This deck ties an underwater ROV's side plates together, carries four level thrusters below and a stiff foam float on top, and takes the hoist. From its centre (x across, y aft, mm), the plates' inner faces are at x ±300, with slots 73 x 15.6, 15 deep, at y ±175; corner brackets take M5 screws at x ±258 and ±282, y ±92 and ±246; thruster feet centre on (±209, ±191), turned 45°, each with four M5 screws on 39 x 16 and two 4 mm pins 39 apart; the float needs a flat seat and M6 bolts at (±200, ±266). Upright thrusters 113 across pass through at (±232, 0), a 34 mm tether plug at (-95, 54.5). Each level thruster pushes 115 N, 68 mm below; M8 eyes at (0, 16) and (0, 262), each gripping the deck between two plates 44 x 60 x 4, pull 1,000 N up and 600 N up and aft. It works in sea water; 30 a year.

The deck needs many holes, a flat top and little weight in water. HDPE sheet, 15 mm thick, floats, doesn't corrode and is routed without tooling.

Tabs 66 mm long enter the slots and stop 2 mm short of the plates' outer faces. Reliefs of 3.5 mm radius at their roots let the deck's edge seat flat.

A wide washer and button head stand 3.75 mm high, so the bracket and thruster screws sink into recesses 5 mm deep and the float lies flat. A thruster's moment, 115 x 68 = 7.8 N m over screws 16 mm apart, puts about 245 N on each, or 1.6 MPa under a 15 mm washer.

The holes for the upright thrusters are 120 mm, 3.5 clear all round, and the tether's is 70. The eyes have plain 9 mm holes, because their plates spread the pull over the deck and the float, bolted near the corners, carries it to the sides. A tapered front notch and a second 70 mm hole are also cut.

CAD program (FreeCAD, mm):

```python
"""Upper deck."""

import math
import FreeCAD as App
import Part
from FreeCAD import Vector

CLEAR = {2: 2.4, 3: 3.4, 4: 4.5, 5: 5.5, 6: 6.6, 8: 9, 20: 20.2}
SHEET = 15
INSIDE = 600
PLATE_L = 610
WALL_X = INSIDE / 2
PLATE_CHAMFER = 1
TAB_L = 66
TAB_DEEP = 13
RELIEF_R = 3.5
UPPER_TABS = (-175, 175)
UPPER_BRACKETS = (-246, -92, 92, 246)
BRACKET_HOLES = (18, 42)
DECK_NOTCH, DECK_NOTCH_R = [(60, -PLATE_L / 2), (36, -178)], 15
HATCH_D, HATCH_Y, WASH_D = 70, -115, 120
DECK_SINK_D, DECK_SINK = 16, 5  # heads and washers lie inside the upper deck, under the float
LIFT_Y = 16
EYE_Y = 262
FLOAT_BOLTS = [(sx * 200, sy * 266) for sx in (-1, 1) for sy in (-1, 1)]  # their nuts hang under the deck
THRUST_X, THRUST_Y, THRUST_ANGLE, MOUNT_H, CLAMP_Z = 130, 270, 45, 68, 112  # the rear pair mirrors the front
SCREW_GAP = 16
FOOT_SCREW_Y = 19.5
FOOT_PIN_SLIP = 4.1
BOX_Y = 90
TETHER_AT = (-95, -35.5)


def bore(point, d, depth):
    """A cutter that goes down from the top of the deck."""
    return Part.makeCylinder(d / 2, depth, Vector(point[0], point[1], SHEET - depth))


def mirrored(half):
    """A symmetric outline from its right half."""
    return half + [(-x, y) for x, y in reversed(half)]


def thruster_axis(sx, sy):
    a = math.radians(THRUST_ANGLE)
    return sx * math.sin(a), -sy * math.cos(a)


def on_thruster(sx, sy, y, z):
    """The place in plan of a point y across and z along a level thruster's axis."""
    ax, ay = thruster_axis(sx, sy)
    return sx * THRUST_X + z * ax + y * ay, sy * THRUST_Y + z * ay - y * ax


VERTICAL_X = WALL_X - MOUNT_H
THRUSTERS = {"front left": (-1, -1), "front right": (1, -1),
             "rear right": (1, 1), "rear left": (-1, 1)}
MOTORS = list(THRUSTERS.values())
TETHER_HATCH = (TETHER_AT[0], BOX_Y + TETHER_AT[1])
MOUNT_STATIONS = [CLAMP_Z + s * SCREW_GAP / 2 for s in (-1, 1)]
FOOT_SCREWS = [(s * FOOT_SCREW_Y, z) for s in (-1, 1) for z in MOUNT_STATIONS]  # the four screws of each thruster's foot
FOOT_PINS = [(s * FOOT_SCREW_Y, CLAMP_Z) for s in (-1, 1)]
EYE_BOLTS = [(0, EYE_Y), (0, LIFT_Y)]


def polyline(points):
    return Part.makePolygon([Vector(x, y, 0) for x, y in points]).Edges


def add_tabs(s, stations):
    """Tabs on one edge of a deck, with a relief for the router at each root."""
    near, far = s * TAB_L / 2, s * (TAB_L / 2 + 2 * RELIEF_R)
    wall, tip, root = s * WALL_X, s * (WALL_X + TAB_DEEP), s * (WALL_X - RELIEF_R / 2)
    deepest = s * (WALL_X - 1.5 * RELIEF_R)
    edges = []
    points = [(wall, -s * PLATE_L / 2)]
    for y in stations[::s]:
        for start, end, x_start, x_end in ((y - far, y - near, wall, tip), (y + near, y + far, tip, wall)):
            edges += polyline(points + [(x_start, start), (root, start)])
            edges.append(Part.Arc(Vector(root, start, 0), Vector(deepest, (start + end) / 2, 0),
                                  Vector(root, end, 0)).toShape())
            points = [(root, end), (x_end, end)]
    return edges + polyline(points + [(wall, s * PLATE_L / 2)])


UPPER_DECK_SCREWS = [(s * (WALL_X - h), y) for s in (-1, 1) for y in UPPER_BRACKETS for h in BRACKET_HOLES]
UPPER_DECK_MOUNTS = [on_thruster(sx, sy, y, z) for sx, sy in MOTORS for y, z in FOOT_SCREWS]
UPPER_DECK_PINS = [on_thruster(sx, sy, y, z) for sx, sy in MOTORS for y, z in FOOT_PINS]


def outer_edges(part):
    """The outline of a flat piece, on both its faces."""
    return [e for e in part.Edges if abs(e.CenterOfMass.z) < 0.01 or abs(e.CenterOfMass.z - SHEET) < 0.01]


def upper_deck_shape():
    edges = add_tabs(1, UPPER_TABS)
    edges += polyline([(WALL_X, PLATE_L / 2), (-WALL_X, PLATE_L / 2)])
    edges += add_tabs(-1, UPPER_TABS)
    edges += polyline(mirrored([(WALL_X, -PLATE_L / 2)] + DECK_NOTCH)[::-1])
    blank = Part.Face(Part.Wire(edges)).extrude(Vector(0, 0, SHEET))
    notch_edges = [e for e in blank.Edges
                   if abs(e.CenterOfMass.z - SHEET / 2) < 0.01 and abs(e.CenterOfMass.x) < DECK_NOTCH[0][0] + 1]
    return blank.makeFillet(DECK_NOTCH_R, notch_edges)


def mount_sinks():
    """A recess for each pair of screws of a thruster's foot."""
    h, r = SCREW_GAP / 2, DECK_SINK_D / 2
    slot = Part.Face(Part.Wire([
        Part.LineSegment(Vector(-h, -r, 0), Vector(h, -r, 0)).toShape(),
        Part.Arc(Vector(h, -r, 0), Vector(h + r, 0, 0), Vector(h, r, 0)).toShape(),
        Part.LineSegment(Vector(h, r, 0), Vector(-h, r, 0)).toShape(),
        Part.Arc(Vector(-h, r, 0), Vector(-h - r, 0, 0), Vector(-h, -r, 0)).toShape(),
    ])).extrude(Vector(0, 0, DECK_SINK))
    sinks = []
    for sx, sy in MOTORS:
        ax, ay = thruster_axis(sx, sy)
        turn = App.Rotation(Vector(0, 0, 1), math.degrees(math.atan2(ay, ax)))
        for y, z in FOOT_PINS:
            px, py = on_thruster(sx, sy, y, z)
            sinks.append(slot.transformed(App.Placement(Vector(px, py, SHEET - DECK_SINK), turn).toMatrix()))
    return sinks


deck = upper_deck_shape()
deck = deck.makeChamfer(PLATE_CHAMFER, outer_edges(deck))

holes = []
for points, d in (([(-VERTICAL_X, 0), (VERTICAL_X, 0)], WASH_D), ([TETHER_HATCH, (0, HATCH_Y)], HATCH_D),
                  (UPPER_DECK_SCREWS + UPPER_DECK_MOUNTS, CLEAR[5]), (UPPER_DECK_PINS, FOOT_PIN_SLIP),
                  (FLOAT_BOLTS, CLEAR[6]), (EYE_BOLTS, CLEAR[8])):
    holes += [bore(p, d, SHEET) for p in points]
deck = deck.cut(holes)
deck = deck.cut([bore(p, DECK_SINK_D, DECK_SINK) for p in UPPER_DECK_SCREWS] + mount_sinks())

result = deck.removeSplitter()
Part.show(result)
```
